- Gear on a hollow shaft that rolls a robot's wrist; a motor pinion drives it.
- Datum: rear face of the shaft's bearing, whose inner ring locates the gear. Three screw heads stand up to 6.2 mm above this face, on a 121 mm circle.
- Shaft: 70.01 mm outside, 56 mm bore that opens to a 58 mm bearing seat from 23 mm to its end, 8 mm key from 1 to 23 mm, circlip groove from 24 mm, end at 30 mm. The circlip is 82 mm across and 2.5 mm thick.
- Pinion: 28 teeth, module 2, 20°, from 8 to 28 mm. Centres 102 mm; backlash 0.08 mm, half from each gear.
- Another gear turns at its own speed behind this one: its hub, up to 64 mm across, begins at 30 mm and its teeth at 33 mm.
- 119 N m at peak, reversing, 1,135 rpm, in grease. The fit alone should carry twice that.
- 150 a year.

The pinion's place and the centres give 74 teeth of module 2 from 8 to 28 mm, with a 152 mm tip. An 82 mm hub fills the first 8 mm: it rests on the inner ring and holds the gear 1.8 mm clear of the screw heads.

The circlip groove lies inside the gear's width. So the rear face has a recess, 88 mm across and 4 mm deep, and the circlip sits below the surface, away from the next gear. That leaves 24 mm of bore.

The bore is ground to 69.97 mm and shrunk on, 0.04 mm tight. The 16 mm under the teeth alone press with about 20 MPa and hold 300 N m at a friction of 0.12, over twice the peak. The key is only security, and its broached way leaves 2.7 mm of hub. Case-hardened 16MnCr5 suits the teeth, which are hobbed, then ground after hardening.

CAD program (build123d, mm):

```python
"""A4 gear. z runs to the rear from the front of the teeth, 8 mm behind the bearing's rear face."""

import math
from dataclasses import dataclass
from build123d import *

UP = (0, 0, 1)
RIGHT = (0, 1, 0)
REAR = (1, 0, 0)
ON = (Align.CENTER, Align.CENTER, Align.MIN)
CUT = Mode.SUBTRACT
EDGE = 0.5
PITCH = {3: 0.5, 4: 0.7, 5: 0.8, 6: 1, 8: 1.25, 10: 1.5, 12: 1.75, 16: 2, 20: 2.5, 24: 3}
KEYS = {6: (6, 3.5, 2.8), 8: (7, 4, 3.3), 10: (8, 5, 3.3), 12: (8, 5, 3.3)}  # DIN 6885 width: height, depth in shaft, in hub
BACKLASH = 0.04
TAPER = math.tan(math.radians(20))  # of the lead-ins for lip seals and splines


def plane(origin, way):
    """The plane through origin that faces way."""
    return Plane(origin, RIGHT if abs(way[0]) > 0.9 else REAR, way)


def polar(radius, angle):
    return radius * math.cos(math.radians(angle)), radius * math.sin(math.radians(angle))


def shrunk(d):
    """The P7 bore of a hub that is warmed and shrunk on a shaft of d."""
    return d - (0.02 if d <= 30 else 0.03)


@dataclass(frozen=True)
class Holes:
    """Drilled, reamed or tapped holes. sink: diameter and depth of a counterbore; cone: diameter of a countersink; fine: pitch, if not coarse;
    jig: made in a jig, with a twist drill and a reamer that goes to the bottom."""
    at: list
    way: tuple
    d: float
    depth: float
    name: str
    kind: str = "drill"
    through: bool = True
    sink: tuple = None
    cone: float = None
    over: float = 0
    fine: float = None
    jig: bool = False

    @property
    def pitch(self):
        return self.fine or PITCH.get(self.d, 0)

    @property
    def drill(self):
        return {"tap": self.d - self.pitch, "ream": self.d - 0.3, "drill": self.d}[self.kind]

    @property
    def drilled(self):
        """How deep the drill's full diameter goes."""
        return self.depth + (0 if self.through else {"tap": 2 * self.pitch, "ream": 0 if self.jig else 0.6, "drill": 0}[self.kind])

    def section(self):
        r, core = self.d / 2, self.drill / 2
        floor = [(0, -self.depth), (r, -self.depth)]
        if not self.through:
            rim = [(core, -self.drilled), (core, -self.depth), (r, -self.depth)]
            floor = [(0, -self.drilled - core * math.tan(math.radians(31 if self.jig else 20))), *dict.fromkeys(rim)]
        mouth = [(r, self.over)]
        if self.sink:
            mouth = [(r, -self.sink[1]), (self.sink[0] / 2, -self.sink[1]), (self.sink[0] / 2, self.over)]
        if self.cone:
            mouth = [(r, r - self.cone / 2), (self.cone / 2, 0)]
        return [*floor, *mouth, (0, self.over)]


def spun(section):
    """The solid of an (r, z) section."""
    with BuildPart() as part:
        with BuildSketch(Plane.XZ):
            with BuildLine():
                Polyline(*section, close=True)
            make_face()
        revolve(axis=Axis.Z)
    return part.part


def machine(features):
    """Cuts faces, seats and holes into the part being built."""
    for feature in features:
        tool = spun(feature.section())
        with Locations(*[plane(at, feature.way) for at in (feature.at if isinstance(feature, Holes) else [feature.at])]):
            add(tool, mode=CUT)


def boss(at, way, d, height, mode=Mode.ADD, top=None):
    """A round boss or core that starts at `at` and runs along way; top is its far diameter."""
    with Locations(plane(at, way)):
        if top:
            Cone(d / 2, top / 2, height, align=ON, mode=mode)
        else:
            Cylinder(d / 2, height, align=ON, mode=mode)


def block(xs, ys, zs, radius=0, mode=Mode.ADD):
    """A block between three pairs of limits, its edges rounded."""
    solid = Solid.make_box(xs[1] - xs[0], ys[1] - ys[0], zs[1] - zs[0], Plane((xs[0], ys[0], zs[0])))
    add(solid.fillet(radius, solid.edges()) if radius else solid, mode=mode)


@dataclass(frozen=True)
class Round:
    """A turned piece along z from `start`. outside, inside: (diameter, z where it ends); grooves, and reliefs in its bore: (diameter, z, width);
    tapers, and mouths of its bore: (z of an edge, length of its lead-in)."""
    start: float
    outside: list
    inside: list = None
    grooves: tuple = ()
    reliefs: tuple = ()
    tapers: tuple = ()
    mouths: tuple = ()

    @property
    def end(self):
        return self.outside[-1][1]

    def side(self, steps, way):
        """The (r, z) corners of the outside (way 1) or the bore (way -1), each free edge chamfered."""
        corners, z = [], self.start
        edges = {at: (TAPER * length, length) for at, length in (self.tapers if way > 0 else self.mouths)}
        for k, (d, to) in enumerate(steps):
            r, first, last = d / 2, edges.get(z, (EDGE, EDGE)), edges.get(to, (EDGE, EDGE))
            rise = [way * (d - steps[j][0]) / 2 if 0 <= j < len(steps) else 2 * EDGE for j in (k - 1, k + 1)]
            corners += [(r - way * first[0], z), (r, z + first[1])] if r > 7 and rise[0] > 1.5 * EDGE else [(r, z)]
            corners += [(r, to - last[1]), (r - way * last[0], to)] if r > 7 and rise[1] > 1.5 * EDGE else [(r, to)]
            z = to
        return corners

    def section(self):
        return self.side(self.outside, 1) + self.side(self.inside or [(0, self.end)], -1)[::-1]


def turned(piece):
    """Revolves a Round into the part being built, and cuts its grooves and reliefs."""
    add(spun(piece.section()))
    for d, z, width in piece.grooves:
        add(spun([(d / 2, z), (d, z), (d, z + width), (d / 2, z + width)]), mode=CUT)
    for d, z, width in piece.reliefs:
        boss((0, 0, z), UP, d, width, CUT)


@dataclass(frozen=True)
class Keyway:
    """A keyway broached on the +x side of a bore of diameter d; twin: and a second one opposite."""
    d: float
    width: int
    start: float
    end: float
    twin: bool = False

    @property
    def reach(self):
        return self.d / 2 + KEYS[self.width][2]


def broached(keyway):
    block((-keyway.reach * keyway.twin, keyway.reach), (-keyway.width / 2, keyway.width / 2), (keyway.start, keyway.end), mode=CUT)


@dataclass(frozen=True)
class Teeth:
    """Involute teeth of 20 degrees from z = start to end, one of them centred on +x."""
    module: float
    count: int
    start: float = 0
    end: float = 0

    @property
    def radius(self):
        return self.module * self.count / 2

    @property
    def tip(self):
        return self.module * (self.count + 2)

    def half(self, r, count):
        """Half a tooth's angle at that radius, without backlash."""
        pressure, involute = math.radians(20), lambda a: math.tan(a) - a
        base = self.module * count / 2 * math.cos(pressure)
        return math.degrees(math.pi / 2 / count + involute(pressure) - involute(math.acos(min(base / r, 1))))

    def flank(self, count=None):
        """(radius, half the tooth's angle) from the root to past the tip."""
        count = count or self.count
        pitch = self.module * count / 2
        return [(r, self.half(r, count) - math.degrees(BACKLASH / 2 / pitch)) for r in (pitch + self.module * 2.5 * (k / 6 - 0.5) for k in range(7))]


def hobbed(teeth):
    """Cuts the tooth gaps into the part being built."""
    step, flank = 360 / teeth.count, teeth.flank()
    with BuildSketch() as gap:
        with BuildLine():
            near = Spline(*[polar(r, half) for r, half in flank])
            far = Spline(*[polar(r, step - half) for r, half in flank])
            Line(near @ 0, far @ 0)
            Line(near @ 1, far @ 1)
        make_face()
    cutter = Solid.extrude(Pos(0, 0, teeth.start) * gap.face(), (0, 0, teeth.end - teeth.start))
    add([Rot(0, 0, k * step) * cutter for k in range(teeth.count)], mode=CUT)


SHAFT_TEETH = Teeth(2, 74, 0, 20)
A4_GEAR = Round(-8, [(82, 0), (SHAFT_TEETH.tip, 20)], [(shrunk(70), 16), (88, 20)])
A4_KEYWAY = Keyway(70, 8, A4_GEAR.start, A4_GEAR.end)
blank = A4_GEAR
teeth = SHAFT_TEETH
keyway = A4_KEYWAY
cuts = ()

with BuildPart() as part:
    turned(blank)
    hobbed(teeth)
    if keyway:
        broached(keyway)
    machine(cuts)

result = part.part
```
